This is the face half of a small robot's head, which turns on a neck and stays where a child leaves it. Measure from the chin on the neck's axis: z up, x rearward, in mm. The halves meet at x 0.

- Neck: 6.2 diameter between shoulders at z −0.1 and 1.6. Above it are a 7.8 collar to z 2.9 and a 4.0 post to z 4.75.
- A rubber ring of 1.5 cord sits on the post at z 3.85 and has to brake the head.
- Back half: a 2.2 × 6.5 tapping screw comes through it along x at z 8.5, its head seated at x 2.5. Round the screw it has a socket 4.4 wide and 1.0 deep.
- Stowed, the head must turn within 10 of the neck's axis.
- Needed: 60,000 a year.

A collared neck cannot be pushed through a closed chin, so the head is split and closes round it. The 1.5 mm chin wall sits in the 1.7 mm groove and keeps the head on.

Above the chin a solid block is bored to 6.4 mm for the ring. That leaves 1.2 mm for a 1.5 mm cord, a squeeze of one fifth, which gives the friction.

The screw's boss runs from the face and stands 1 mm past the seam into the back half's socket, so it also lines the halves up. The screw enters it by 5 mm, tip included, from x 1.0 to −4.0.

The half is ABS, from a straight mould parted at the seam. Brow and mask stand about half a millimetre proud and the eyes are sunk, so the face needs no slides. The ears reach 9.7 mm from the axis, inside the 10 allowed.

CAD program (build123d, mm):

```python
"""Head front."""

import functools
import math
from build123d import *

DRAFT = 1.0  # degrees
COVE = 0.6  # rounds the floor of a hollow
SMALL_SCREW = dict(d=2.2, length=6.5, head=4.2, high=1.8, pilot=1.7, clear=2.5, sink=4.6)
SPIGOT = 1.0
NECK_D = 6.4
HEAD_WALL = 1.5
RING_SEAT_D = 6.4
RING_Z = 3.85
HEAD = [(-5.6, 0), (5.6, 0), (7.6, 3.2), (7.6, 12.2), (4.8, 15.1), (-4.8, 15.1), (-7.6, 12.2), (-7.6, 3.2)]
HEAD_DEPTH, HEAD_BEVEL, HEAD_SCREW_Z = 6.2, 1.1, 8.5
EAR, EAR_DEPTH = [(7, 4.2), (9.5, 5.4), (9.5, 13.6), (8.2, 13.6), (7, 11)], 2.0
CREST, CREST_DEPTH = [(-1.1, 14), (1.1, 14), (1.1, 15.8), (-1.1, 15.8)], 3.0
EYE = [(0.7, 8.5), (4.6, 8.3), (5.7, 10.6), (0.7, 9.7)]
BROW = [(0, 10.4), (5.6, 11.5), (4.2, 13.3), (0, 12.3), (-4.2, 13.3), (-5.6, 11.5)]
MASK = [(-2.6, 1.6), (2.6, 1.6), (4.4, 6.2), (0, 7.6), (-4.4, 6.2)]


def taper(depth, degrees):
    return depth * math.tan(math.radians(degrees))


ADD = Mode.ADD
CUT = Mode.SUBTRACT


def plane(axis, level):
    origin, across, normal = {"X": ((level, 0, 0), (0, 1, 0), (1, 0, 0)), "Y": ((0, level, 0), (1, 0, 0), (0, -1, 0)),
                              "Z": ((0, 0, level), (1, 0, 0), (0, 0, 1))}[axis]
    return Plane(origin, across, normal)


def rect(u0, u1, v0, v1, r=0):
    return [(u0, v0, r), (u1, v0, r), (u1, v1, r), (u0, v1, r)]


def outline(corners, inset=0):
    """The face inside the corners, its sides moved in by inset and its corners rounded."""
    points = [Vector(*c[:2]) for c in corners]
    sense = math.copysign(1, sum(a.cross(b).Z for a, b in zip(points, points[1:] + points[:1])))
    runs = []
    for k, corner in enumerate(corners):
        come, go = (points[k] - points[k - 1]).normalized(), (points[(k + 1) % len(points)] - points[k]).normalized()
        turn = math.atan2(come.cross(go).Z * sense, come.dot(go))
        inward = Vector(0, 0, sense).cross(come + go).normalized()
        tip = points[k] + inward * (inset / math.cos(turn / 2))
        radius = corner[2] - inset * math.copysign(1, turn) if len(corner) > 2 and corner[2] else 0
        reach, sag = radius * math.tan(abs(turn) / 2), math.copysign(radius * (1 / math.cos(turn / 2) - 1), turn)
        runs.append([tip - come * reach, tip + inward * sag, tip + go * reach] if radius > 0.15 else [tip])
    edges = []
    for before, run in zip(runs[-1:] + runs, runs):
        edges += [Edge.make_line(before[-1], run[0])] + ([Edge.make_three_point_arc(*run)] if len(run) > 1 else [])
    return Face(Wire(edges))


def prism(axis, corners, start, end, slope=DRAFT, inset=0, bevel=0, edge=0):
    """An outline extruded along an axis from start to end, narrowing by its draft, with the far edges bevelled or rounded."""
    foot, way = plane(axis, start), (plane(axis, end).origin - plane(axis, start).origin).normalized()
    with BuildPart() as part:
        extrude(foot * outline(corners, inset), abs(end - start), way)
        if slope:
            draft([f for f in part.faces() if abs(f.normal_at().dot(way)) < 0.5], Plane(foot.origin, z_dir=way), slope)
        far = part.faces().sort_by(Axis((0, 0, 0), way))[-1].edges()
        if bevel:
            chamfer(far, bevel)
        if edge:
            fillet(far, edge)
    return part.part


def rod(axis, at, d, start, end, slope=DRAFT, lead=0, mouth=0):
    """A round pin that narrows from start to end; lead chamfers its tip, and mouth flares its root."""
    length, foot = abs(end - start), plane(axis, start)
    tip = d / 2 - taper(length, slope)
    root = [(d / 2 + mouth, 0), (d / 2, mouth)] if mouth else [(d / 2, 0)]
    nose = [(tip, length - lead), (tip - lead, length)] if lead else [(tip, length)]
    with BuildPart() as part:
        revolve(Plane.XZ * outline([(0, 0), *root, *nose, (0, length)]), Axis.Z)
    way = plane(axis, end).origin - foot.origin
    return Plane(foot.from_local_coords(at), foot.x_dir, way.normalized()) * part.part


def both(solid):
    return [solid, solid.mirror(Plane.XZ)]


def pad(*sizes, mode=ADD, twin=False, **options):
    """Adds a drafted extrusion to the part that is being built; twin repeats it on the other side of y = 0."""
    add(both(prism(*sizes, **options)) if twin else prism(*sizes, **options), mode=mode)


def boss(*sizes, mode=ADD, twin=False, **options):
    add(both(rod(*sizes, **options)) if twin else rod(*sizes, **options), mode=mode)


pocket = functools.partial(pad, mode=CUT)
bore = functools.partial(boss, mode=CUT)


def head_room(way):
    return prism("X", HEAD, 0, way * (HEAD_DEPTH - HEAD_WALL), inset=HEAD_WALL, edge=COVE)


def head_half(way):
    """The front (-1) or back (1) of the head"""
    with BuildPart() as half:
        pad("X", HEAD, 0, way * HEAD_DEPTH, bevel=HEAD_BEVEL)
        pad("X", EAR, 0, way * EAR_DEPTH, 3, twin=True)
        pad("X", CREST, 0, way * CREST_DEPTH, 3)
        add(head_room(way), mode=CUT)
        bore("Z", (0, 0), NECK_D, -1, HEAD_WALL + 0.5, 0)
        pad("X", rect(-4.5, 4.5, RING_Z - 0.75, RING_Z + 2.8), way * (HEAD_DEPTH - 1), 0)
        bore("Z", (0, 0), RING_SEAT_D, RING_Z - 1, RING_Z + 1.15, 0)
    return half.part


with BuildPart() as face:
    add(head_half(-1))
    pad("X", BROW, 0.2 - HEAD_DEPTH, -HEAD_DEPTH - 0.5, 10)
    pad("X", MASK, 0.2 - HEAD_DEPTH, -HEAD_DEPTH - 0.6, 20)
    pocket("X", EYE, -HEAD_DEPTH - 1, 0.4 - HEAD_DEPTH, twin=True)
    boss("X", (0, HEAD_SCREW_Z), SMALL_SCREW["head"] + 0.2, 1 - HEAD_DEPTH, SPIGOT, lead=0.3)
    bore("X", (0, HEAD_SCREW_Z), SMALL_SCREW["pilot"], SPIGOT, HEAD_WALL - HEAD_DEPTH, 0, mouth=0.3)

result = face.part
```
